Three weighted arms in a spinning cutter head must swing as one, so that their blades close evenly on a wire and stop just before they meet; a ring behind their tails links them. From a shoulder on the hub, it turns on a sleeve of 8.96 mm diameter, with a circlip 5.2 mm behind; the arms pivot 19 mm ahead and 7 mm off the axis, 120 degrees apart, and each tail ends 0.5 mm ahead, with a 2 mm pin that reaches 1.5 mm behind, stands 7.5 mm off the axis at rest and must stop after 5.3 degrees. The head runs at 10,000 rpm in indoor dust, within a 27.5 mm bore; each tail's pull of 22 N loads its pin by less than that, and 5,000 tools are built a year, with one ring each.

Three pins have to move outward by the same amount, so each runs in a slanted slot of one ring. As the pins move out, the ring turns 15 degrees, and no arm can run ahead of the others. The slots' outer ends stop all three at 5.3 degrees.

The slots are 2.12 mm wide for 2 mm pins, because a pin that leans 5.3 degrees in a 1.2 mm flange needs up to 1.2 × tan 5.3° = 0.11 mm more. Mean pressure at the stop stays under 22 N / (2 × 1.2 mm²) = 9 MPa. The 23 mm flange leaves 1.1 mm of rim outside the slots.

A 12 mm collar makes the ring 5 mm long, which leaves 0.2 mm of end float. With 0.04 mm of play on the sleeve, the rim can tilt by only about 0.1 mm.

The ring is turned from 42CrMo4, with bore and faces in one chucking so that they run true, and the slots are then milled.

The part in FreeCAD (millimetres):

```python
"""Link ring. Its axis is x, which points to the back; the hub's shoulder lies at x = 50."""

import math
import FreeCAD as App
import Part
from FreeCAD import Vector

ARMS = 3
SLEEVE_X = 50
EDGE = 0.3
PIVOT_X = 31
PIVOT_R = 7
PIN_D = 2
SHUT = 5.3  # from open, with the tails on the hub, to the ends of the link ring's slots, where the edges stand round a circle of 0.13
LINK_D = 23
LINK_T = 1.2
LINK_HUB_D = 12
LINK_L = 5
LINK_BORE = 9
LINK_TURN = 15
LINK_Z = 0.5
LINK_SLOT = PIN_D + 0.12

X = Vector(1, 0, 0)


def rod(x0, x1, d):
    return Part.makeCylinder(d / 2, x1 - x0, Vector(x0, 0, 0), X)


def point(x, d, angle):
    """A countersink or drill point of that diameter at x."""
    return Part.makeCone(d / 2, 0, d / 2 / math.tan(math.radians(angle / 2)), Vector(x, 0, 0), X)


def slot(p0, p1, width, depth):
    """A slot along x, from the centres of its two ends."""
    way = (p1 - p0).normalize() * (width / 2)
    side = X.cross(way)
    outline = Part.Wire([
        Part.Arc(p0 + side, p0 - way, p0 - side).toShape(),
        Part.makeLine(p0 - side, p1 - side),
        Part.Arc(p1 - side, p1 + way, p1 + side).toShape(),
        Part.makeLine(p1 + side, p0 + side),
    ])
    return Part.Face(outline).extrude(X * depth)


LINK_OUT = PIVOT_R + (SLEEVE_X + LINK_T - PIVOT_X) * math.tan(math.radians(SHUT)) + (LINK_Z + PIN_D / 2) / math.cos(math.radians(SHUT)) - LINK_SLOT / 2
LINK_OPEN = Vector(SLEEVE_X, 0, PIVOT_R + LINK_Z)
LINK_SHUT = App.Rotation(X, -LINK_TURN).multVec(Vector(SLEEVE_X, 0, LINK_OUT))
LINK_WAY = (LINK_SHUT - LINK_OPEN).normalize()
LINK_IN = LINK_OPEN - LINK_WAY * 0.3

ring = rod(SLEEVE_X, SLEEVE_X + LINK_T, LINK_D).fuse(rod(SLEEVE_X, SLEEVE_X + LINK_L, LINK_HUB_D))
ring = ring.cut(rod(SLEEVE_X, SLEEVE_X + LINK_L, LINK_BORE))
ring = ring.cut(point(SLEEVE_X, LINK_BORE + 2 * EDGE, 90))
link_slot = slot(LINK_IN, LINK_SHUT, LINK_SLOT, LINK_T)
for i in range(ARMS):
    ring = ring.cut(link_slot.rotated(Vector(0, 0, 0), X, i * 360 / ARMS))

result = ring.removeSplitter()
Part.show(result)
```
